Closes the liquid channel under a spinning-disc atomizer and lets the liquid out round the motor shaft.

- Housing, in glass-filled polypropylene: an open channel 14 wide inside an 18 wide rim, with round ends. It runs from the shaft (x = 0) to an inlet at x = 33. The rim's edge lies at z = −6.
- A fixed sleeve round the shaft, about 8.2 across, reaches down to z = −7.
- The spinning disc's hub begins at z = −9.
- Flow: 6 L a minute of crop chemicals, which must fall evenly round the shaft.
- The joint must stay tight for life; nobody opens it.
- Wanted each year: 60,000.

A joint that is never opened can be welded, and that needs the same plastic on both sides. So the plate is moulded in glass-filled polypropylene, like the housing. It saves a seal and screws where only 3 mm of height is free.

- The plate is 2 mm thick and 17.8 mm wide, so it covers the rim without standing out. It ends at z = −8, 1 mm above the spinning hub.
- A raised field, 13.8 mm wide and 0.8 high, drops into the 14 mm channel and places the plate for welding.
- A 12 mm hole round the sleeve leaves a ring gap of 1.9 mm. Its area is about 61 mm², so 6 L a minute leaves at 0.0001 / 0.000061 = 1.6 m/s, all round the shaft. A hole at one side would load the disc unevenly.

The part in CadQuery (millimetres):

```python
"""Feed plate."""

import cadquery as cq

FEED_R = 33


def feed_plan(width):
    return (
        cq.Sketch()
        .rect(FEED_R - 2 + width, width)
        .vertices()
        .fillet(width / 2 - 0.5)
    )


mid_x = (FEED_R - 2) / 2

# The flange narrows downward, so it is drawn upward and turned over
flange = (
    cq.Workplane("XY", origin=(mid_x, 0, 6))
    .placeSketch(feed_plan(17.8))
    .extrude(2, taper=2)
    .rotate((0, 0, 0), (1, 0, 0), 180)
)
step = (
    cq.Workplane("XY", origin=(mid_x, 0, -6))
    .placeSketch(feed_plan(13.8))
    .extrude(0.8, taper=2)
)
bore = cq.Workplane("XY", origin=(0, 0, -8)).circle(12 / 2).extrude(3)

result = flange.union(step).cut(bore)
```
